We need 240 wheel bodies a year for twin casters under a 10 t cart. Take the wheel's axis and mid-plane as datum. A polyurethane tyre on a steel band, 250 bore and 100 wide, is pressed on. Inside run two tapered roller bearings, 50 x 80 x 20, back to back on one axle. A spacer up to 71 across keeps their inner rings 40 apart, and the body centres it until the axle is in. Outside each bearing goes a lip seal, 62 x 80 x 8. The twin wheel turns 10 mm away, so the body must not stand out beyond the tyre's faces. Each wheel rolls under 18 kN and must stand under 31 kN. It meets rain, grit and floor joints.

Rim, web and hub in one body suit a casting, and 240 a year pay for a simple pattern. Ductile iron takes knocks at floor joints better than grey iron. It is sand cast, and the web stays as cast.

The web is 26 thick, in the middle. Hub and rim taper by 3 mm over their 37 mm depth on each side, so the pattern draws, and fillets of 8 join them to the web. Across the hub, 31 kN / (122 x 26) is only 10 MPa.

Both sides are turned. Each bearing seat is 30 deep: 20 for the bearing, 8 for the seal and 2 to spare, so neither stands out. The seats are 79.96, a light press on the outer rings. Between them the bore of 72 leaves shoulders 40 apart and centres the 71 spacer.

The rim is turned to 250.3, which gives the tyre's band 0.3 of press fit.

The model, in CadQuery:

```python
"""Caster core."""

import cadquery as cq

LEAD_IN = 1  # chamfer at the mouths of the bearing seats, and depth of the rim's lead-in for the tyre
NIP = 0.04
CASTER_TYRE_FIT = 0.3
CASTER_W = 100
CASTER_RIM = 250
CASTER_HUB, CASTER_WEB, CASTER_RIM_IN, CASTER_BORE, CASTER_RECESS = 116, 26, 214, 72, 30
TAPER = (50, 80, 20)


def mirrored(half):
    """A profile that is symmetric about z = 0, from its upper half."""
    return half + [(r, -z) for r, z in reversed(half)]


C = LEAD_IN
CASTER_SEAT_Z, CUP_R = CASTER_W / 2 - CASTER_RECESS, (TAPER[1] - NIP) / 2
CASTER_CORE = mirrored([(CASTER_BORE / 2, CASTER_SEAT_Z), (CUP_R, CASTER_SEAT_Z), (CUP_R, CASTER_W / 2 - C), (CUP_R + C, CASTER_W / 2),
                        (CASTER_HUB / 2, CASTER_W / 2), (CASTER_HUB / 2 + 3, CASTER_WEB / 2), (CASTER_RIM_IN / 2 - 3, CASTER_WEB / 2), (CASTER_RIM_IN / 2, CASTER_W / 2),
                        ((CASTER_RIM + CASTER_TYRE_FIT) / 2 - C, CASTER_W / 2), ((CASTER_RIM + CASTER_TYRE_FIT) / 2, CASTER_W / 2 - 3)])
WEB_FILLET = 8

core = (
    cq.Workplane("XZ")
    .polyline(CASTER_CORE)
    .close()
    .revolve(360, (0, 0, 0), (0, 1, 0))
    .edges("%CIRCLE")
    .filter(lambda e: abs(abs(e.Center().z) - CASTER_WEB / 2) < 0.01)
    .fillet(WEB_FILLET)
)

result = core
```
